A servo motor's power lead enters through a small hood on its housing. Datum: the flat seat under the hood; y toward the motor's flange, x across, h upward.

- Seat: 35 wide, y -11.5 to 11, sunk 0.2 to 0.4 into the housing; its two corners toward the flange are rounded by 2.
- M2 threads, 3.3 deep, at x ±13.6, y 5 and -7.5; screws M2 x 8.
- Window in the seat: 20.6 x 4.8, centred at y -6.1. Plugs stand 3.3 out of it.
- Earth lug screwed down at (-6.8, 1.3); its wire loops up to h 7.8, highest at y -6.5.
- Lead: 7.1 across, leaves toward +y at h 5.8, in a rubber bush 8 across and 3.3 long. Behind the bush a crimp ring, 12.4 wide, takes any pull.
- Frame gasket round the opening: 1 wide, 0.8 high, with a 0.25 bead.
- Height available: 20.
- 200 V inside, IP65; 20,000 a year.

The hood surrounds live 200 V plugs and needs many small features, so it is moulded in flame-resistant PBT-GF30. It parts at the foot, and a slide forms the lead's hole.

It is 34 x 21.5 mm and stands 11.4 mm over the seat. The room inside is 21.2 mm wide, enough for the whole window, and its 1.5 mm roof leaves 9.9 mm of height over the seat, and still 8.4 mm where the earth wire's loop is highest. The front wall is 3 mm thick, since the bush seals in it and the crimp ring pulls against it.

The screws clamp a solid rim onto the seat. The gasket lies in a rebate 0.8 mm deep inside that rim, so its bead is always squeezed by the same 0.25 mm, however hard the screws are turned.

The hood's two front corners are rounded by 1.5 mm, which leaves a gap of 0.25 mm to the seat's rounded corners. Rounded by 0.6 mm, like the rear ones, they would overlap the seat's by 0.06 mm, and the rim could catch there and not lie flat.

The screw heads sit in wells at h 5.4, so an M2 x 8 enters the thread by 2.6 mm. The wells run out through the sloping sides. Pockets between the screws thin the sides to walls of about 2 mm. The walls are still uneven: only 0.7 mm stands between each well and the room, against 3 mm at the front.

The model, in build123d:

```python
"""Power outlet. z = 0 lies at the top of the rim, 0.8 above the seat, so h = z + 0.8; x and y are as in the brief."""

import math
from build123d import *

ON_Z0 = (Align.CENTER, Align.CENTER, Align.MIN)
RIM_H = 0.8  # the screws clamp the rim on its seat, and the gasket lies in a rebate inside it
GASKET_W = 1
GASKET_PLAY = 0.1
POWER_GASKET = (0.8, 0.25)
POWER_W = 34
POWER_L = 21.5
POWER_H = 10.6
POWER_SHOULDER, POWER_TOP_W = 7, 25
POWER_ROOF = [(-1, POWER_H), (-4, 10.1), (-POWER_L / 2, 7.4)]
POWER_SCREWS = [(side * 13.6, y) for side in (-1, 1) for y in (5, -7.5)]
POWER_SCREW_HOLE, POWER_SCREW_SEAT, POWER_SCREW_WELL = 2.4, 4.6, 4.8
POWER_ROOM = (21.2, -8.7, 7.7)  # width, from, to
OUTLET_WALL = 1.5
BUSH_D = 8
POWER_LEAD_H = 5
BUSH_L = 3.3


def slope(height, degrees):
    return height * math.tan(math.radians(degrees))


def rounded(corners):
    """A flat outline through corners (x, y, radius)."""
    with BuildSketch(mode=Mode.PRIVATE) as outline:
        Polygon(*[corner[:2] for corner in corners], align=None)
        for x, y, radius in corners:
            if radius:
                fillet(outline.vertices().sort_by_distance((x, y, 0))[0], radius)
    return outline.sketch


def moulded_holes(places, d, z, depth):
    with BuildPart(mode=Mode.PRIVATE) as pins:
        with BuildSketch(Plane.XY.offset(z)):
            with Locations(*places):
                Circle(d / 2)
        extrude(amount=depth, taper=0.5)
    return pins.part


OUTLET_FOOT = Plane.XY.offset(-RIM_H)


def prism(plane, points, half):
    with BuildPart(mode=Mode.PRIVATE) as body:
        with BuildSketch(plane):
            Polygon(*points, align=None)
        extrude(amount=half, both=True)
    return body.part


def gable(width, shoulder, top_width, height):
    """An outlet's outline seen from the flange."""
    side = [(width / 2, 0), (width / 2 - slope(shoulder, 1), shoulder), (top_width / 2, height)]
    return side + [(-x, z) for x, z in side[::-1]]


def power_window():
    width, start, end = POWER_ROOM
    return rounded([(side * width / 2, y, 1.5) for side, y in ((-1, start), (1, start), (1, end), (-1, end))])


def rebate(window, depth):
    with BuildPart(mode=Mode.PRIVATE) as room:
        with BuildSketch(OUTLET_FOOT):
            offset(window, GASKET_W + GASKET_PLAY)
        extrude(amount=depth)
    return room.part


def power_rooms():
    """What the core forms: the room for the wires, the gasket's rebate, a pocket between the screws on each side, and the screws' holes."""
    roof = [(y, z - OUTLET_WALL) for y, z in POWER_ROOF]
    with BuildPart(mode=Mode.PRIVATE) as rooms:
        extrude(power_window(), POWER_H, taper=1)
        add(prism(Plane.YZ, [(-POWER_L / 2, 0), (POWER_L / 2, 0), (POWER_L / 2, POWER_H - OUTLET_WALL), *roof], POWER_W), mode=Mode.INTERSECT)
        add(rebate(power_window(), POWER_GASKET[0]))
        with BuildSketch(OUTLET_FOOT):
            with Locations(*[(x, (POWER_SCREWS[0][1] + POWER_SCREWS[1][1]) / 2) for x, _ in POWER_SCREWS[::2]]):
                RectangleRounded(2.6, 5, 0.8)
        extrude(amount=RIM_H + POWER_SHOULDER - 0.5, taper=1)
        add(moulded_holes(POWER_SCREWS, POWER_SCREW_HOLE, -RIM_H, RIM_H + POWER_SCREW_SEAT))
    return rooms.part


POWER_HOLE = Location((0, POWER_L / 2, POWER_LEAD_H), (-90, 0, 0))

end, lean = POWER_L / 2, slope(POWER_H, 1)
with BuildPart() as outlet:
    add(prism(Plane.XZ, gable(POWER_W, POWER_SHOULDER, POWER_TOP_W, POWER_H), POWER_L))
    add(prism(Plane.YZ, [(-end, 0), (end, 0), (end - lean, POWER_H), *POWER_ROOF[:2], (lean - end, POWER_ROOF[2][1])], POWER_W), mode=Mode.INTERSECT)
    for way, radius in ((-1, 0.6), (1, 1.5)):  # the front corners must clear the seat's, which are rounded by 2
        fillet([e for e in outlet.edges() if e.bounding_box().min.Z < 0.01 < e.bounding_box().max.Z and way * e.center().Y > 0], radius)
    extrude(outlet.faces().sort_by(Axis.Z)[0], RIM_H)
    with Locations(*[(x, y, POWER_SCREW_SEAT) for x, y in POWER_SCREWS]):
        Cone(POWER_SCREW_WELL / 2, POWER_SCREW_WELL / 2 + lean, POWER_H, align=ON_Z0, mode=Mode.SUBTRACT)
    with BuildSketch(Plane.XY.offset(POWER_SHOULDER)):  # the wells run out through the chamfers
        with Locations(*[(x + math.copysign(3, x), y) for x, y in POWER_SCREWS]):
            Rectangle(6, POWER_SCREW_WELL + 0.2)
    extrude(amount=POWER_H, taper=-1, mode=Mode.SUBTRACT)
    add(power_rooms(), mode=Mode.SUBTRACT)
    with Locations(POWER_HOLE):
        Hole(BUSH_D / 2, BUSH_L + 0.25)

result = outlet.part
```
